- Connects a model-car wheel to a gearmotor on a small rover; four a year.
- Datum: the gearbox's front face, along the shaft.
- Shaft: 6 mm, ending at 20 mm. From 6 mm outward it has a flat, 2.5 mm from the axis.
- Screw heads stand up to 6.4 mm high, no nearer the axis than 10 mm.
- Wheel: a hexagon socket for the 12 mm standard, from 28 to 34 mm. Its floor must be supported at 34 mm. One M4 screw through the middle holds the wheel and reaches 7.2 mm past that floor.
- Torque: 2.9 N m at stall, both ways, with no slip.
- The wheel must come off without disturbing the joint to the shaft.
- Grit and drips.

The adapter starts at 7 mm, just clear of the screw heads, and ends at 34 mm, so it is 27 mm long. Its bore is 6 mm and 14 mm deep, which takes the 13 mm of shaft inside it.

Two M4 set screws press on the flat. At stall each bears at the edge of its tip, 1.25 mm off centre: 2,900 / 2 / 1.25 = 1,160 N. That needs a good length of thread, so the hub is 16 mm across. A 5 mm screw then sits just below the surface.

Beyond the hub the diameter drops to 14 mm. The 12 mm hexagon measures 13.9 mm over its corners, so it can be milled from that diameter. It is 6.5 mm long, 0.5 mm more than the socket, so the wheel seats on the end face. An M4 thread through its middle takes the wheel's screw separately from the set screws.

It is turned from 6061-T6 bar, and the bore is reamed for a close fit on the shaft. The hexagon and side holes are milled.

CAD program (build123d, mm):

```python
"""Wheel adapter. Its inner end is z = 0, 7 mm out from the gearbox's front face; +z points to the wheel."""

from functools import cache
from build123d import *

M4 = 4
LEAD_IN = 0.4
SHAFT_D = 6
ADAPTER_D = 16
ADAPTER_L = 27
ADAPTER_HUB = 14
ADAPTER_NECK = 14
ADAPTER_BORE_L = 14
HEX_AF = 12
HEX_L = 6.5
SET_SCREWS_AT = (3.8, 10)
UP = (Align.CENTER, Align.CENTER, Align.MIN)


def rim_of(part, d, z):
    """The circular edge of that diameter at that height."""
    return [e for e in part.edges().filter_by(GeomType.CIRCLE) if abs(2 * e.radius - d) < 0.01 and abs(e.arc_center.Z - z) < 0.01]


@cache
def make_wheel_adapter():
    with BuildPart() as adapter:
        Cylinder(ADAPTER_D / 2, ADAPTER_HUB, align=UP)
        Cylinder(ADAPTER_NECK / 2, ADAPTER_L - HEX_L, align=UP)
        with BuildSketch(Plane.XY.offset(ADAPTER_L - HEX_L)):
            RegularPolygon(HEX_AF / 2, 6, major_radius=False)
        extrude(amount=HEX_L)
        Cylinder(SHAFT_D / 2, ADAPTER_BORE_L, align=UP, mode=Mode.SUBTRACT)
        Cylinder(M4 / 2, ADAPTER_L, align=UP, mode=Mode.SUBTRACT)
        chamfer(rim_of(adapter, SHAFT_D, 0), LEAD_IN)
        with Locations(*[Location((0, 0, z), (0, 90, 0)) for z in SET_SCREWS_AT]):
            Cylinder(M4 / 2, ADAPTER_D, align=UP, mode=Mode.SUBTRACT)
    return adapter.part


result = make_wheel_adapter()
```
